In a rover's closed gearbox, this compound gear takes the motor's drive at 3.5:1 and passes it on at 3.33:1, turning freely on a fixed 3 mm steel pin at up to 3,400 rpm. From the left inner wall (the right one is at 33.8 mm), a 12-tooth motor pinion, shift +0.3, lies from 0.4 to 5.0 mm with its axis 21.6 mm away, and a 40-tooth gear, shift -0.3, lies from 5.6 to 10.2 mm with its axis 20.8 mm away on the opposite side; both are module 0.8 with a 20 degree pressure angle. The output torque reaches 0.077 N m at stall, and three are needed a year.

The ratios give 42 teeth on the wheel and 12 on the pinion. The pinion has a shift of +0.3, which avoids undercut, and the wheel has -0.3, so both pairs run at their standard centres.

I print wheel, pinion and sleeve as one piece in tough resin. This saves a joint between two gears, and the process resolves module 0.8 teeth. At stall the small teeth carry 0.077 / 0.0048 = 16 N. Over a 4.6 mm face, with a form factor of about 0.3, that is some 15 MPa at the root.

The wheel is 4.6 mm wide. The pinion is 5.5 mm long and covers its mate with a little to spare. A 5.6 mm sleeve continues almost to the far wall. It locates the gear endways with 0.6 mm of play in all, and its long 3.2 mm bore keeps the wheel from tilting on the pin.

The part in build123d (millimetres):

```python
"""First gear. Z runs along its pin toward the right wall; the left inner wall lies at Z = -20.2."""

from math import acos, cos, pi, radians, sin, tan
from build123d import *

LEAD_IN = 0.3
PLAY = 0.2  # between printed faces that run
PRESSURE_ANGLE, BACKLASH, GEAR_SHIFT = 20, 0.16, 0.3
DOWEL_D = 3
DRIVE_MODULE = 0.8
PINION_TEETH = 12
FIRST_TEETH = 42
STAGE_Z = (-19.8, -14.6, -9.4)
STAGE_FACE = 4.6
STAGE_GAP = 0.6
BOX_LEFT = -20.2
BOX_RIGHT = 13.6
CUT = Mode.SUBTRACT


def rod(d, z0, z1, spots=((0, 0),), mode=Mode.ADD, place=Location()):
    """Round bosses or holes along Z of place."""
    with Locations(*[place * Pos(x, y, (z0 + z1) / 2) for x, y in spots]):
        Cylinder(d / 2, abs(z1 - z0), mode=mode)


def prism(sketch, z0, z1, mode=Mode.ADD, place=Location()):
    extrude(place * Pos(0, 0, z0) * sketch, z1 - z0, dir=Plane(place).z_dir, mode=mode)


def outline(points, radius=0):
    with BuildSketch() as sketch:
        Polygon(*points, align=None)
        if radius:
            fillet(sketch.vertices(), radius)
    return sketch.sketch


def turned(points, mode=Mode.ADD, place=Location()):
    """Revolves a section of (radius, z) about Z of place."""
    revolve(place * Plane.XZ.location * outline(points), Axis(place), mode=mode)


def bore(d, mouth, end, spots=((0, 0),), place=Location(), through=False):
    """Holes along Z of place, with a lead-in at their mouth, and at their end too if they go through."""
    r, step = d / 2, LEAD_IN if end > mouth else -LEAD_IN
    far = [(r, end - step), (r + LEAD_IN, end)] if through else [(r, end)]
    for spot in spots:
        turned([(0, mouth), (r + LEAD_IN, mouth), (r, mouth + step), *far, (0, end)], CUT, place * Pos(*spot))


def half_tooth(teeth, module, shift, rise):
    """Half the angle that an involute tooth fills at rise above its pitch circle."""
    pressure, pitch_r = radians(PRESSURE_ANGLE), teeth * module / 2
    there = acos(min(1, pitch_r * cos(pressure) / (pitch_r + rise)))
    thick = pi / 2 + 2 * shift * tan(pressure) - BACKLASH / 2 / module
    return thick / teeth + tan(pressure) - pressure - tan(there) + there


def toothed(teeth, flank):
    """A gear's outline from four (radius, half angle) points of its flank, root first."""
    upper = [(r * cos(a), r * sin(a)) for r, a in flank]
    lower = [(x, -y) for x, y in upper]
    with BuildSketch() as tooth:
        with BuildLine():
            for points in (upper, lower):
                Polyline((0, 0), *points[:2])
                ThreePointArc(*points[1:])
            Line(upper[-1], lower[-1])
        make_face()
    with BuildSketch() as sketch:
        Circle(flank[0][0])
        with PolarLocations(0, teeth):
            add(tooth.sketch)
    return sketch.sketch


def flank_rises(teeth, module, shift, addendum):
    root, tip = (shift - 1.25) * module, (shift + addendum) * module
    base = max(root + 0.2 * module, teeth * module / 2 * (cos(radians(PRESSURE_ANGLE)) - 1))
    return root, base, (base + tip) / 2, tip


def spur(teeth, module, shift=0, addendum=1):
    rises = flank_rises(teeth, module, shift, addendum)
    return toothed(teeth, [(teeth * module / 2 + r, half_tooth(teeth, module, shift, r)) for r in rises])


stage = 0
teeth = FIRST_TEETH
pinion_module = DRIVE_MODULE
pinion_face = STAGE_FACE

wheel, pinion = STAGE_Z[stage], STAGE_Z[stage + 1]
with BuildPart() as part:
    prism(spur(teeth, DRIVE_MODULE, -GEAR_SHIFT), wheel, wheel + STAGE_FACE)
    prism(spur(PINION_TEETH, pinion_module, GEAR_SHIFT), wheel + STAGE_FACE, pinion + pinion_face + STAGE_GAP / 2)
    rod(5.6, BOX_LEFT + PLAY, BOX_RIGHT - 2 * PLAY)
    bore(DOWEL_D + PLAY, BOX_LEFT + PLAY, BOX_RIGHT - 2 * PLAY, through=True)

result = part.part
```
